A robot hand has smooth metal fingers that must hold tools and handles from about 20 mm thick without slipping. Each finger has two gripping faces: a flat of about 21 × 22 mm on its first segment, and one of 13 × 18 mm on its second. Both need a soft lining, the same one if possible, pressed on the work with up to 55 N on the second segment and 95 N on the first, where the servo's 3 N m at stall act 31.5 mm from its axis. It is indoor work, and linings wear, so they should be easy to renew; six fingers a robot make 24 a year.

The smaller flat, 13 × 18 mm, sets the size. A pad of 12 × 18 mm fits it crosswise and lies lengthwise on the larger one, so one piece serves both.

Natural rubber grips well and stands wear. At 95 N the pressure is 95 / 208 = 0.46 MPa over the whole pad, which it bears easily. A thickness of 2 mm lets it give a little round a handle without taking much of the hand's opening.

The pad is plain sheet, cut out and glued on, so a worn one is peeled off and replaced. Its corners are rounded to 3 mm, since a sharp corner is where a glued pad starts to lift.

The part in build123d (millimetres):

```python
"""Finger pad."""

from build123d import *

def both(v):
    return (-v, v)


FINGER_PAD = (18, 12, 2)


def across(axis, at):
    """The plane across an axis; its sketch coordinates are (y, z) for X, (x, z) for Y and (x, y) for Z."""
    return {"X": Plane.YZ.offset(at), "Y": Plane.XZ.offset(-at), "Z": Plane.XY.offset(at)}[axis]


def rounded(plane, corners):
    """The sketch of an outline; a third number rounds that corner."""
    with BuildSketch(plane) as outline:
        Polygon(*[c[:2] for c in corners], align=None)
        for c in corners:
            if len(c) > 2 and c[2]:
                fillet(outline.vertices().sort_by_distance((*c[:2], 0))[0], c[2])
    return outline.sketch


def prism(axis, span, corners, mode=Mode.ADD):
    """An outline drawn along an axis over a span."""
    extrude(rounded(across(axis, span[0]), corners), span[1] - span[0], dir=[float(a == axis) for a in "XYZ"], mode=mode)


def oblong(us, vs, r=0):
    return [(us[0], vs[0], r), (us[1], vs[0], r), (us[1], vs[1], r), (us[0], vs[1], r)]


long, wide, thick = FINGER_PAD
with BuildPart() as p:
    prism("Z", (0, thick), oblong(both(long / 2), both(wide / 2), 3))

result = p.part
```
